Everything in this robot joint hangs on one piece: it holds the motor and bolts the gear to the housing. Heights are from the gear's face, toward the motor.

- Gear at 0: Ø145 rim to centre on; 24 M5 screws on Ø134 reach 7.5 mm in. Grease must stay inside Ø128.
- Housing shelf at 15: Ø124 bore, twelve M6 screws on Ø137 reaching 9 mm in.
- Shaft: lip seal Ø62 x 5 at 0; ball bearing 50 x 65 x 7 ending at 15, with a 1 mm wave spring before it.
- Stator: Ø115, from 23 to 59, windings 7 mm longer each way; leads leave at 180°.
- End plate: Ø115 spigot from 67, Ø123 rim at 76.5, held by four M3 countersunk screws from the side, at height 71.25 and from 45° on. At 0° and the same height a cable tie's Ø4 peg goes in.
- Peak load: 1080 Nm of twist and of tilt. The stator's heat must reach the shelf.
- 800 a year.

The load goes from gear to shelf through one flange, so I make that flange strong and the rest a light sleeve. It is turned from both sides in 7075, whose threads bear a high preload.

The flange is 15 mm thick. M5 threads enter from the gear's side and M6 from the shelf's, with the angles interleaved so that 3.5 mm of metal stays between them. Twist asks 1080 / (12 × 0.0685 × 0.15) = 8.8 kN of each M6. A lip 2.5 mm long centres the gear, and an O-ring groove at radius 61.5 keeps the grease inside the screws.

The sleeve is Ø123 with a 4 mm wall round the stator, which is bonded in, and it leads the heat to the flange. A 20 mm slot for the leads is open to the rim, so the stator slides in with its wires attached. Between seal and spring a thin web with a Ø60 bore lets the spring push on the bearing's outer ring.

The model, in build123d:

```python
"""Large motor carrier. Its face to the gear lies at z = 82, and z points toward the motor."""

from dataclasses import dataclass
from math import cos, radians, sin
from types import SimpleNamespace
from build123d import *

LEAD = 0.5  # lead-in chamfer
EDGE = 0.3  # broken edge
PITCH = {2: 0.4, 2.5: 0.45, 3: 0.5, 4: 0.7, 5: 0.8, 6: 1, 8: 1.25, 10: 1.5, 12: 1.75}
CLEAR = {2: 2.4, 2.5: 2.9, 3: 3.4, 4: 4.5, 5: 5.5, 6: 6.6, 8: 9, 10: 11, 12: 13}
SUNK_HEAD = 2.24  # ISO 10642, times the thread
SUNK_BELOW = 0.3  # a countersunk head under its face
GLAND_WIDTH, GLAND_DEPTH, GLAND_IN = 1.3, 0.75, 1.25  # O-ring grooves of the grease room and their distance from its wall, times the cord
TUBE_CORD = 1
TRACK_UNDER = 0.1  # the shaft seal's track under the bearing seat, so that the bearing passes it; within the h11 of ISO 6194
LIP = 2.5  # centring lips of gear case and motor carrier
HUB_FLOAT = 0.8  # the motor shaft's seat and flats run on under the brake's hub, so that the brake's springs press its disc on the fixed plate
WAVE_PILOT = 3  # motor shaft in the wave generator
SPRING_T = 1  # wave spring as fitted
PLATE_RIM = 1.5  # brake plate over the carrier's rim
PLATE_SCREW = 3
CLIP_T = 1.5
CLIP_LAND = 0.08
LOWER_PILLAR, UPPER_PILLAR = 7, 8
ENCODER_T = 3
RING_T = 6
MOUNT_PEG = 4
EFFICIENCY = 0.75  # of a strain wave gear


class Size(SimpleNamespace):
    """One size of joint module. Heights z_ count from the joint's output flange, toward the motor; the gear's face is at z_gear."""

    def __init__(self, **sizes):
        super().__init__(**sizes)
        s = self
        s.r = s.d / 2
        s.inner = s.r - s.wall
        s.rim_r = s.r - s.seam_t
        s.step_r = s.rim_r - s.slide_t
        s.room_r = s.cup_d / 2 + 1.5
        s.gear_seal_r = s.room_r + GLAND_IN * s.cord
        s.hub_seal_r = (s.tube_d + 7 + s.cord) / 2
        s.tube_root_r = s.tube_d / 2 - GLAND_DEPTH * TUBE_CORD
        s.track_d = s.bearing[1] - TRACK_UNDER
        s.z_head = s.land - PITCH[s.port_screws[0]]
        s.z_mouth = s.seam - s.land
        s.z_outer = s.flange_floor + 1
        s.z_cup = s.roller_width
        s.z_gear = s.z_cup + s.cup_length
        s.z_spline = s.z_gear - s.spline_width
        s.z_wave = s.z_gear - 1 - s.wave_width
        s.z_shaft = s.z_gear - 1 - WAVE_PILOT
        s.z_floor = s.z_gear + s.floor
        s.z_track = s.z_floor - s.bearing[3] - SPRING_T / 2
        s.z_stack = s.z_floor - s.trough + 1 + s.end_turns
        s.z_plate = s.z_stack + s.stack + s.end_turns + 1
        s.z_brake = s.z_plate + s.plate
        s.z_rear = s.z_brake - s.bearing[3]
        s.z_hub = s.z_brake + CLIP_T + CLIP_LAND * s.bearing[1]
        s.z_flats = s.z_hub - HUB_FLOAT
        s.z_pillar = s.z_brake + s.brake_height
        s.z_encoder = s.z_pillar + LOWER_PILLAR
        s.z_motor_ring = s.z_encoder - 0.5 - RING_T
        s.z_tube_bearing = s.z_motor_ring + RING_T - s.tube_bearing[3]
        s.z_tube_seal = s.z_tube_bearing + s.tube_bearing[3] / 2
        s.z_output_ring = s.z_encoder + ENCODER_T + 0.5
        s.z_board = s.z_encoder + ENCODER_T + UPPER_PILLAR
        s.pilot_r = s.carrier_d / 2 + 0.5
        s.rated, s.peak = (round(min(limit, torque * s.ratio * EFFICIENCY)) for limit, torque in zip(s.gear_limits, s.torques))
        s.amps = s.torques[0] / s.torque_constant


def radial(r, angle):
    return r * cos(radians(angle)), r * sin(radians(angle)), angle


def sockets(**entries):
    """From J1 on: family, the mouth as (x, y, the way it faces), and the nets from pin 1 on."""
    return {name: SimpleNamespace(ref=f"J{k + 1}", family=family, mouth=mouth, nets=nets.split()) for k, (name, (family, mouth, nets)) in enumerate(entries.items())}


def unit_sockets(r, motor_reader, output_reader, brake):
    return dict(motor_reader=("GH", radial(r, motor_reader), "+3V3 GND SCK1 MISO1 MOSI1 CS1"), output_reader=("GH", radial(r, output_reader), "+3V3 GND SCK2 MISO2 MOSI2 CS2"),
                brake=("GH", radial(r, brake), "SAFE BRAKE"))


MOTOR_LEAD = 180  # angle at which the stator's leads leave
POWER_NETS, CONTROL_NETS = "+48V +48V +48V GND GND GND", "LOGIC_FEED A SAFE_FEED B"
ARM_BOARD = SimpleNamespace(
    name="Arm drive board", d=140, hole=26, liner="Arm board grommet", bore=19, pillar_r=50, tie=(-15, -15), heat_pad=(0, 39, 42, 22),
    sockets=sockets(axis=("Mega-Fit", (5, -49, 180), POWER_NETS), port=("Mega-Fit", (51, -5, 0), POWER_NETS), motor=("Mega-Fit", radial(51, MOTOR_LEAD), "U U V W W U V V - W"),
                    **unit_sockets(68, 205, 250, 305), thermistor=("GH", radial(68, 160), "WINDING - GND"),
                    port_control=("Micro-Fit", (58, 12, 0), CONTROL_NETS), axis_control=("Micro-Fit", (-38, -22, 30), CONTROL_NETS)))
LARGE = Size(
    name="Large", d=180, seat=112, collar=6, seam=10, seam_t=1.5, rim_height=68, rim_slant=20,
    cap_top=112, crown=3, cap_edge=11, cap_wall=2.5, cap_screws=(4, 10, 6, 78), lug_seat=12, lug=10,
    # housing and output flange
    wall=5.5, mouth_d=172, mouth_depth=9, spigot_d=144, spigot=12, flange_floor=6, port_ring=20, port_screws=(6, 20, 18, 80), dowel=6, land=2.5, slide_t=1, cord=2,
    stock=2.5, shelf=16, flare=6, shelf_screws=(6, 25, 12, 68.5), shelf_notch=8, tube_d=30, tube_bore=25,
    # crossed roller bearing and size 45 strain wave gear
    gear_size=45, ratio=160, gear_limits=(819, 1147), gear_d=145, roller_d=110, roller_width=26, roller=8, roller_kn=(31, 45), lip_seal=(120, 4), flange_screws=(8, 25, 12, 43),
    cup_d=115, cup_length=56, boss_d=72, boss=4, clamp=4, cup_screws=(12, 25, 8, 27), spline_width=19, stack_screws=(5, 75, 24, 67),
    wave_width=18, wave_screws=(4, 25, 4, 20.5),
    # motor, brake and encoders
    carrier_d=123, carrier_flange=149, floor=15, stator_d=115, stator_bore=74, stack=36, end_turns=7, trough=0, rotor_bore=56, lead_slot=20,
    bearing=("6810", 50, 65, 7), tube_bearing=("6706", 30, 37, 4), seal=5, seal_d=62, plate=11, hub_d=48, hub_flats=45, ring_bore=44, ring_d=54,
    brake_d=110, brake_height=20, brake_screws=(4, 20, 3, 50), board=ARM_BOARD,
    torques=(6, 9), torque_constant=0.14, brake="9.5 Nm 14 W", leads=dict(motor=85, thermistor=80, brake=46, motor_reader=60, output_reader=55),
    grams=dict(roller=(1480, 840), cup=270, spline=800, wave=1020, stator=1520, rotor=480, brake=(930, 130), ring=35))


class Round(float):
    """A corner's radius in a profile; a plain number there is a chamfer."""


@dataclass
class Holes:
    """Like holes. Each place has its z pointing out of the metal."""
    places: list
    d: float
    depth: float
    kind: str = "drill"  # or tap, ream
    through: bool = False
    counterbore: tuple = None  # diameter, depth
    countersink: float = 0
    pitch: float = 0

    def __post_init__(self):
        self.pitch = self.pitch or (PITCH[self.d] if self.kind == "tap" else 0)
        self.core = round(self.d - (0.2 if self.kind == "ream" else self.pitch), 2)
        self.core_depth = self.depth + (0 if self.through else {"drill": 0, "ream": 1, "tap": 2 * self.pitch}[self.kind])


UP = (Align.CENTER, Align.CENTER, Align.MIN)
FLIP = Rot(180, 0, 0)


def circle_of(count, r, z, start=0, down=False):
    return [Rot(0, 0, start + 360 * k / count) * Pos(r, 0, z) * (FLIP if down else Location()) for k in range(count)]


def spokes_of(count, r, z, start=0):
    return [place * Rot(0, 90, 0) for place in circle_of(count, r, z, start)]


def bolt_circle(screws, z, down=False):
    count, r = screws[2:]
    return circle_of(count, r, z, 180 / count, down)


def tapped(places, thread, engaged, countersink=0):
    return Holes(places, thread, engaged + 2 * PITCH[thread], "tap", countersink=countersink)


def countersunk(places, thread, depth):
    return Holes(places, CLEAR[thread], depth, through=True, countersink=round(SUNK_HEAD * thread + 2 * SUNK_BELOW, 2))


def section(points):
    """Half section of a round piece from corners (r, z), (r, z, chamfer) or (r, z, Round(radius))."""
    with BuildSketch(Plane.XZ) as sketch:
        with BuildLine():
            Polyline(*[p[:2] for p in points], close=True)
        make_face()
        for r, z, size in (p for p in points if len(p) == 3):
            (fillet if isinstance(size, Round) else chamfer)(sketch.vertices().sort_by_distance((r, z, 0))[0], float(size))
    return sketch.sketch


def turned(points, *patterns):
    """A revolved profile with its holes."""
    with BuildPart() as piece:
        revolve(section(points), Axis.Z)
        drill(*patterns)
    return piece.part


def ring(bore, outside, z0, z1):
    return turned([(bore / 2, z0), (outside / 2, z0), (outside / 2, z1), (bore / 2, z1)])


def drill(*patterns):
    """Cuts the holes into the piece that is being built."""
    for h in patterns:
        mouth = [(h.d / 2, 0.2)]
        if h.counterbore:
            mouth = [(h.counterbore[0] / 2, 0.2), (h.counterbore[0] / 2, -h.counterbore[1]), (h.d / 2, -h.counterbore[1])]
        if h.countersink:
            mouth = [(h.countersink / 2 + 0.2, 0.2), (h.d / 2, (h.d - h.countersink) / 2)]
        core = [(h.core / 2, -h.depth), (h.core / 2, -h.core_depth)] if h.core_depth > h.depth else []
        hole = turned([(0, 0.2), *mouth, (h.d / 2, -h.depth), *core, (0, -h.core_depth)])
        add([place * hole for place in h.places], mode=Mode.SUBTRACT)


def rim_slots(places, width):
    """Cuts slots through a wall, from each place up to the rim."""
    with Locations(*places):
        Box(width, width, 4 * width, align=UP, mode=Mode.SUBTRACT)


def gland(s, r, z):
    """Cuts an O-ring's groove into the face at z, whichever way that looks."""
    add(ring(2 * r - GLAND_WIDTH * s.cord, 2 * r + GLAND_WIDTH * s.cord, z - GLAND_DEPTH * s.cord, z + GLAND_DEPTH * s.cord), mode=Mode.SUBTRACT)


def plate_screw_places(s, r):
    return spokes_of(4, r, s.z_plate + (s.plate - PLATE_RIM) / 2 - 0.5, 45)


def carrier_tie_place(s, r):
    return Rot(0, 0, -45) * plate_screw_places(s, r)[0]


def motor_lead_slot(s):
    """Open to the rim, so that the stator goes in with its leads."""
    return circle_of(1, s.stator_d / 2, s.z_stack + s.stack, MOTOR_LEAD)


def land_radius(bearing):
    """A shoulder of this bore touches only the outer ring."""
    return bearing[2] / 2 - (bearing[2] - bearing[1]) / 6


def motor_carrier_profile(s):
    bearing_r, pocket = s.bearing[2] / 2, s.z_floor - s.bearing[3] - SPRING_T
    land_r, top, flange_r = land_radius(s.bearing), s.z_brake - PLATE_RIM, s.carrier_flange / 2
    return [(s.seal_d / 2, s.z_gear, LEAD), (s.gear_d / 2, s.z_gear), (s.gear_d / 2, s.z_gear - LIP, LEAD), (flange_r, s.z_gear - LIP, EDGE), (flange_r, s.z_floor, EDGE),
            (s.pilot_r - 0.05, s.z_floor), (s.pilot_r - 0.05, s.z_floor + 3), (s.carrier_d / 2, s.z_floor + 4), (s.carrier_d / 2, top), (s.stator_d / 2, top, LEAD),
            (s.stator_d / 2, s.z_stack), (s.stator_d / 2 - 1, s.z_stack), (s.stator_d / 2 - 1, s.z_floor), (bearing_r, s.z_floor, EDGE), (bearing_r, pocket),
            (land_r, pocket), (land_r, s.z_gear + s.seal), (s.seal_d / 2, s.z_gear + s.seal)]


def motor_carrier_holes(s):
    wall = (s.carrier_d - s.stator_d) / 2 + 0.5
    return [tapped(bolt_circle(s.stack_screws, s.z_gear, down=True), s.stack_screws[0], 1.5 * s.stack_screws[0]),
            tapped(bolt_circle(s.shelf_screws, s.z_floor), s.shelf_screws[0], s.shelf_screws[1] - s.shelf),
            countersunk(plate_screw_places(s, s.carrier_d / 2), PLATE_SCREW, wall), Holes([carrier_tie_place(s, s.carrier_d / 2)], MOUNT_PEG, wall, through=True)]


def trough_diameters(s):
    """Only for a size with a trough, which this one lacks: there the front end turns lie round the bearing's boss, which leaves room for a longer stack."""
    return s.stator_bore - 1, s.stator_d - 2


s = LARGE

with BuildPart() as carrier:
    revolve(section(motor_carrier_profile(s)), Axis.Z)
    if s.trough:
        add(ring(*trough_diameters(s), s.z_floor - s.trough, s.z_floor), mode=Mode.SUBTRACT)
    gland(s, s.gear_seal_r, s.z_gear)
    rim_slots(motor_lead_slot(s), s.lead_slot)
    drill(*motor_carrier_holes(s))

result = carrier.part
```
